- Carries the drive of a robot's last axis from a belt pulley to a gear train in the wrist.
- Positions along the shaft, from its inner end: ball bearing 10 × 19 × 5 at 0 to 5, which must be free to slide; gear mesh at 7 to 13; lip seal for 15 mm at 14 to 19; ball bearing 12 × 24 × 6 at 27 to 33, which locates the shaft.
- The mating idler has 32 teeth of module 1, and its axis is 26 mm away.
- The belt pulley has a 12 mm bore from 33 to 45, with a keyway for a 4 mm key.
- Torque 1.9 N m steady, 3.7 N m at peak, reversing; up to 3,800 rpm.
- Grease on the gear side, a dry belt on the other.
- 400 a year.

The 26 mm centre distance fixes 20 teeth. At peak they carry 3.7 / 0.01 = 370 N, about 190 MPa at the root of a 6 mm wide tooth. A case-hardened 16MnCr5 tooth stands that in both directions and resists wear. Cutting the teeth on the shaft itself saves a joint for which there is no room.

Diameters step down from the gear, 15, 12.01 and 11.99 mm, so seal, bearing and pulley all go on from one end. The bearing rests against the 15 mm shoulder, and a screw in the shaft's end pulls the pulley against it. On the other side of the gear the journal is 9.99 mm, a sliding fit, so heat cannot jam the two bearings against each other.

The seal lip runs at 3.0 m/s, so its track is hardened as well. The shaft is turned, keyed and hobbed, then hardened, and the journals are ground last. The thinnest place is 1.5 mm, between the keyseat and the end thread. Taken as a round 9.5 mm across, the shaft there sees only 22 MPa in torsion.

The model, in build123d:

```python
"""Twist shaft. It stands on the z axis with its inner end at z = 42 and the pulley's end up."""

import math
from functools import cache
from typing import NamedTuple
from build123d import *

TIGHT = 0.01  # goes onto a journal for m5, or comes off it for g5
BACKLASH = 0.05  # comes off each tooth
DRILL_POINT = 140
PITCH = {3: 0.5, 4: 0.7, 5: 0.8, 6: 1, 8: 1.25, 10: 1.5, 12: 1.75, 16: 2}
CLEARANCE = {3: 3.4, 4: 4.5, 5: 5.5, 6: 6.6, 8: 9, 10: 11, 12: 13.5}
CAP_HEAD = {3: (5.5, 2.5), 4: (7, 3), 5: (8.5, 4), 6: (10, 5), 8: (13, 6), 10: (16, 8), 12: (18, 10)}  # ISO 4762: head, key
COUNTERBORE = {3: 6.5, 4: 8, 5: 10, 6: 11, 8: 15, 10: 18, 12: 20}
CENTRE = ((0, 0),)


def spot(side, level, u=0, v=0):
    return Vector({"X": (level, u, v), "Y": (u, level, v), "Z": (u, v, level)}[side[-1]])


def sign(side):
    return -1 if side[0] == "-" else 1


def seat_plane(side, level, at=(0, 0)):
    """The plane at that level whose normal looks toward the side."""
    return Plane(spot(side, level, *at), x_dir=spot(side, 0, 1, 0), z_dir=spot(side, sign(side)))


def seated(side, level, at=(0, 0), turn=0):
    return seat_plane(side, level, at).location * Rot(0, 0, turn)


def polar(r, angle, centre=(0, 0)):
    return centre[0] + r * math.cos(math.radians(angle)), centre[1] + r * math.sin(math.radians(angle))


def bolt_circle(d, count, start=0, centre=(0, 0)):
    return [polar(d / 2, start + 360 * k / count, centre) for k in range(count)]


def inset(outline, by):
    return [(u, v, r - by) for u, v, r in outline]


def corner_arcs(outline):
    """Start, middle and end of the arc that the outline makes on each of its circles."""
    normals = []
    for (u, v, r), (u2, v2, r2) in zip(outline, outline[1:] + outline[:1]):
        normals.append(math.degrees(math.atan2(v2 - v, u2 - u) - math.acos((r - r2) / math.hypot(u2 - u, v2 - v))))
    arcs = []
    for (u, v, r), first, last in zip(outline, normals[-1:] + normals[:-1], normals):
        sweep = (last - first) % 360 if r > 0 else -((first - last) % 360)
        arcs.append([polar(r, first + sweep * t, (u, v)) for t in (0, 0.5, 1)])
    return arcs


def contour(side, level, outline):
    if len(outline) == 1:
        return Wire.make_circle(outline[0][2], seat_plane(side[-1], level, outline[0][:2]))
    arcs = [[spot(side, level, *p) for p in arc] for arc in corner_arcs(outline)]
    return Wire([edge for arc, after in zip(arcs, arcs[1:] + arcs[:1]) for edge in (Edge.make_three_point_arc(*arc), Edge.make_line(arc[2], after[0]))])


def pad(side, outline, start, end, draft=0, edge=0):
    """An outline extruded from start to end, narrowing by its draft, with the far edge rounded."""
    if draft:
        far = inset(outline, abs(end - start) * math.tan(math.radians(draft)))
        solid = Solid.make_loft([contour(side, start, outline), contour(side, end, far)], ruled=True)
    else:
        solid = Solid.extrude(Face(contour(side, start, outline)), spot(side, end - start))
    return solid.fillet(edge, edges_at(solid, side, end)) if edge else solid


def edges_at(shape, side, level):
    way = spot(side, 1)
    return [e for e in shape.edges() if all(abs((e @ t).dot(way) - level) < 1e-3 for t in (0, 0.4, 1))]


def rod(side, d, start, end, at=(0, 0)):
    return Solid.make_cylinder(d / 2, abs(end - start), seat_plane(side[-1], min(start, end), at))


def turned(profile, side="Z", at=(0, 0)):
    """A profile (diameter, level), or (diameter, level, corner radius), revolved about the side's axis."""
    points = [spot(side, p[1], at[0] - p[0] / 2, at[1]) for p in profile]
    face = Face(Wire.make_polygon(points))
    for point, p in zip(points, profile):
        if len(p) > 2:
            face = face.fillet_2d(p[2], [face.vertices().sort_by_distance(point)[0]])
    return Solid.revolve(face, 360, Axis(spot(side, 0, *at), spot(side, 1)))


def tooth_outline(module, teeth, backlash=BACKLASH):
    """Involute teeth of 20 degrees, the first on the u axis: for each, (radius, angle) up one flank and down the other."""
    pitch = module * teeth / 2
    base, root, tip = pitch * math.cos(math.radians(20)), pitch - 1.25 * module, pitch + module

    def involute(r):
        pressure = math.acos(min(base / r, 1))
        return math.tan(pressure) - pressure

    def half(r):
        return math.degrees((math.pi * module / 2 - backlash) / (2 * pitch) + involute(pitch) - involute(r))

    foot = max(base, root + 0.2 * module)
    radii = (root, foot, (foot + tip) / 2, tip)
    return [[(r, 360 * k / teeth + way * half(r)) for way in (-1, 1) for r in radii[::-way]] for k in range(int(teeth))]


def toothed_wire(teeth):
    edges = []
    for p, after in zip(teeth, teeth[1:] + teeth[:1]):
        edges += [Edge.make_line(p[0], p[1]), Edge.make_three_point_arc(*p[1:4]), Edge.make_line(p[3], p[4]),
                  Edge.make_three_point_arc(*p[4:7]), Edge.make_line(p[6], p[7]), Edge.make_line(p[7], after[0])]
    return Wire(edges)


def spur_gear(module, teeth, start, end):
    outline = toothed_wire([[(*polar(r, a), start) for r, a in tooth] for tooth in tooth_outline(module, teeth)])
    return Solid.extrude(Face(outline), (0, 0, end - start))


def hexagon(across_flats, start, end):
    corners = [(*p, start) for p in bolt_circle(across_flats / math.cos(math.pi / 6), 6)]
    return Solid.extrude(Face(Wire.make_polygon(corners)), (0, 0, end - start))


def chamfered(*corners):
    """A turned profile in which each corner (diameter, level, size) is broken at 45 degrees."""
    profile = []
    for before, corner, after in zip(corners[-1:] + corners[:-1], corners, corners[1:] + corners[:1]):
        if len(corner) == 2:
            profile.append(corner)
            continue
        d, z, size = corner
        for other in (before, after):
            way = Vector((other[0] - d) / 2, other[1] - z).normalized() * size
            profile.append((d + 2 * way.X, z + way.Y))
    return profile


def bush(bore, outside, start, end):
    return [(bore, start), (outside, start), (outside, end), (bore, end)]


def cut(*solids):
    add(list(solids), mode=Mode.SUBTRACT)


class Pocket(NamedTuple):
    """A face, window or pocket inside an outline, or so many of them evenly round the side's axis."""
    name: str
    side: str
    outline: list
    mouth: float
    floor: float
    around: int = 1

    def cutters(self):
        first = pad(self.side, self.outline, self.floor, self.mouth)
        return [first.rotate(Axis((0, 0, 0), spot(self.side, 1)), 360 * k / self.around) for k in range(self.around)]


class Holes(NamedTuple):
    """Holes that are "drilled", "reamed", "flat" bottomed or "tapped" to that depth."""
    name: str
    side: str
    d: float
    mouth: float
    depth: float
    at: tuple = CENTRE
    kind: str = "drilled"
    through: float = 0  # depth of the drill under a tap or reamer, if not the usual one
    tip: float = DRILL_POINT
    fine: float = 0  # pitch, if not coarse

    pitch = property(lambda self: self.fine or PITCH[self.d])

    @property
    def drill(self):
        """Diameter and depth of the drilled hole."""
        if self.kind == "tapped":
            return round(self.d - self.pitch, 1), self.through or self.depth + 3 * self.pitch
        return (round(self.d - 0.2, 1), self.through or self.depth + 1) if self.kind == "reamed" else (self.d, self.depth)

    def cutters(self):
        core, deep = self.drill
        point = 0 if self.kind == "flat" else core / 2 / math.tan(math.radians(self.tip / 2))
        steps = dict.fromkeys([(0, 0), (self.d, 0), (self.d, self.depth), (core, self.depth), (core, deep), (0, deep + point)])
        return [turned([(d, self.mouth - sign(self.side) * z) for d, z in steps], self.side, p) for p in self.at]

    def threads(self):
        floor = self.mouth - sign(self.side) * self.depth
        return [{"male": False, "d": self.d, "pitch": self.pitch, "from": list(spot(self.side, self.mouth, *p)), "to": list(spot(self.side, floor, *p))} for p in self.at]


class Screws(NamedTuple):
    """A pattern of ISO 4762 screws put in from a side: the heads bear at one level, the thread begins at another."""
    size: int
    length: int
    side: str
    head: float
    face: float
    at: list

    standard = "ISO4762"

    def clear(self, name):
        return Holes(name, self.side, CLEARANCE[self.size], self.head, abs(self.head - self.face) + 1, self.at)

    def sunk(self, name, surface):
        return Holes(name, self.side, COUNTERBORE[self.size], surface, abs(surface - self.head), self.at, "flat")

    def tapped(self, name="screws", through=0):
        depth = math.ceil(self.length - abs(self.head - self.face) + 2 * PITCH[self.size])
        return Holes(name, self.side, self.size, self.face, depth, self.at, "tapped", through)

    def bores(self):
        """Clearance holes as outlines, for sheet."""
        return [[(*p, CLEARANCE[self.size] / 2)] for p in self.at]

    def on(self, link):
        return [link * seated(self.side, self.head, p) * make_cap_screw(self.size, self.length) for p in self.at]


def machine(features):
    """Cuts a list of features, one side at a time."""
    for side in dict.fromkeys(f.side for f in features):
        cut(*[solid for f in features if f.side == side for solid in f.cutters()])


class Ring(NamedTuple):
    """The size of a bearing, a seal or a washer."""
    bore: float
    outside: float
    width: float

    def __str__(self):
        return f"{self.bore:g} x {self.outside:g} x {self.width:g}"


@cache
def make_cap_screw(size, length):
    head, key = CAP_HEAD[size]
    with BuildPart() as screw:
        add(turned(chamfered((0, -length), (size, -length), (size, 0), (head, 0), (head, size, size / 10), (0, size))))
        cut(hexagon(key, size / 2, size))
    return screw.part


TWIST_PULLEY_SEAT = 75
TWIST_SHAFT_END = 86.5
TWIST_KEY = 4
SPUR_MODULE = 1
SHAFT_TEETH = 20
GEAR_FLOOR = 48
GEAR_FROM = 49
GEAR_TO = 55
SMALL_BEARING = Ring(10, 19, 5)
SHAFT_BEARING = Ring(12, 24, 6)
SMALL_BEARING_AT = GEAR_FLOOR - 1 - SMALL_BEARING.width
SHAFT_SEAL = Ring(15, 22, 5)
SHAFT_BEARING_AT = TWIST_PULLEY_SEAT - SHAFT_BEARING.width
SHORT_JOURNAL, LONG_JOURNAL, PULLEY_JOURNAL = SMALL_BEARING.bore - TIGHT, SHAFT_BEARING.bore + TIGHT, SHAFT_BEARING.bore - TIGHT
TWIST_SHAFT = chamfered((0, SMALL_BEARING_AT), (SHORT_JOURNAL, SMALL_BEARING_AT, 0.4), (SHORT_JOURNAL, GEAR_FLOOR), (13, GEAR_FLOOR), (13, GEAR_FROM),
                        (SPUR_MODULE * (SHAFT_TEETH + 2), GEAR_FROM), (SPUR_MODULE * (SHAFT_TEETH + 2), GEAR_TO), (SHAFT_SEAL.bore, GEAR_TO), (SHAFT_SEAL.bore, SHAFT_BEARING_AT, 0.5),
                        (LONG_JOURNAL, SHAFT_BEARING_AT), (LONG_JOURNAL, TWIST_PULLEY_SEAT - 0.3), (PULLEY_JOURNAL, TWIST_PULLEY_SEAT), (PULLEY_JOURNAL, TWIST_SHAFT_END, 0.4), (0, TWIST_SHAFT_END))
TWIST_KEY_AT, TWIST_KEY_LENGTH, TWIST_KEY_FLOOR = 81, 8, 3.5
PULLEY_WASHER = Ring(4.3, 16, 1)
TWIST_END_SCREW = Screws(4, 10, "+Z", 87 + PULLEY_WASHER.width, TWIST_SHAFT_END, CENTRE)


def key_outline(width, length, middle=0):
    return [(0, middle - (length - width) / 2, width / 2), (0, middle + (length - width) / 2, width / 2)]


TWIST_SHAFT_CUTS = [TWIST_END_SCREW.tapped("end screw"), Pocket("keyseat", "+X", key_outline(TWIST_KEY, TWIST_KEY_LENGTH, TWIST_KEY_AT), SHAFT_BEARING.bore / 2, TWIST_KEY_FLOOR)]
profile = TWIST_SHAFT
teeth = SHAFT_TEETH
features = TWIST_SHAFT_CUTS

with BuildPart() as gear:
    add(turned(profile))
    cut(turned(bush(SPUR_MODULE * (teeth - 3), 60, GEAR_FROM, GEAR_TO)))
    add(spur_gear(SPUR_MODULE, teeth, GEAR_FROM, GEAR_TO) - rod("Z", SPUR_MODULE * (teeth - 4), 0, 99))
    machine(features)

result = gear.part
```
